A rocking arm on a transport robot ends above a bought castor. Design the seat between them. Datum: the castor's swivel axis; x outboard, y rearward, height from the top of the castor's plate.

The castor plate is 77 (x) by 63, with M8 bolts from below on 60 x 46. The arm is 8 mm steel plate on edge, centred at x -17; it comes from ahead and runs on over the seat's top to y 20, as a rib 15 high at y -22 and 6 high from the axis on. The wheel's contact trails by 38 in any direction. Allow 700 N on it in a jolt.

A fixed buffer, 25 in diameter, waits above near the axis with its face at height 21. The seat must rise almost 15 before it touches. On one side of the robot a fixed bracket has an upright corner at x 2, y 35; below height 3 it curves away rearward and outboard, on a radius of 12, and it ends at height -9. The arm's swing carries the seat up to 8 rearward as it sinks by 22. Other walls, beside the seat only while the arm is near level: x -44 and 49, y -43 and 40. One seat for left and right; 400 a year.

The buffer leaves room for a 6 mm plate and no more: 21 - 6 = 15 mm of rise. I cut it by laser from S355 and tap the four M8 holes in the plate itself, so the bolts need no nuts.

With the wheel turned outboard, 700 N acts 51 mm from the arm's face, or 36 N m. The plate is 63 mm long at that section, so 36,000 / (63 x 6² / 6) gives 95 MPa.

It measures 82 x 71 mm, enough for the castor's plate. A notch 8.2 mm wide and 15 mm deep takes the arm, which locates it for welding. A relief 30 mm wide and 8 mm deep in the rear edge keeps nearly 9 mm from the bracket at rest. The castor's own plate stands 5.5 mm out into the relief and comes nearer: 35 - 31.5 = 3.5 mm at rest. The swing takes it rearward only as it sinks, where the bracket curves away, so 3 mm remain. The plate is flat, so turned over it serves the other side.

CAD program (CadQuery, mm):

```python
"""Castor pad. About the left rear castor's axis, with a notch for the arm; the right one is turned over."""

import cadquery as cq

TAB_PLAY = 0.2
CASTOR_X = 203
CASTOR_Y = 305
CASTOR_HOLES = (60, 46)
ARM_X = 182
ARM_T = 8
PAD_W, PAD_SPAN, PAD_NOTCH, PAD_RELIEF = 82, (268, 339), 283, (30, 8)  # the relief passes the fixed bracket
CASTOR_PAD_T = 6  # all that the buffer above leaves room for

near, far = (y - CASTOR_Y for y in PAD_SPAN)

relief = (
    cq.Workplane("XY", origin=(0, far, 0))
    .box(PAD_RELIEF[0], 2 * PAD_RELIEF[1], CASTOR_PAD_T, centered=(True, True, False))
    .edges("|Z")
    .fillet(6)
)
notch = cq.Workplane("XY", origin=(ARM_X + ARM_T / 2 - CASTOR_X, near, 0)).box(
    ARM_T + TAB_PLAY, 2 * (PAD_NOTCH - PAD_SPAN[0]), CASTOR_PAD_T, centered=(True, True, False)
)

pad = (
    cq.Workplane("XY", origin=(0, (near + far) / 2, 0))
    .box(PAD_W, far - near, CASTOR_PAD_T, centered=(True, True, False))
    .edges("|Z")
    .fillet(8)
    .cut(relief)
    .cut(notch)
    .faces(">Z")
    .workplane(origin=(0, 0, 0))
    .rarray(*CASTOR_HOLES, 2, 2)
    .hole(2 * 4)
)

result = pad
```
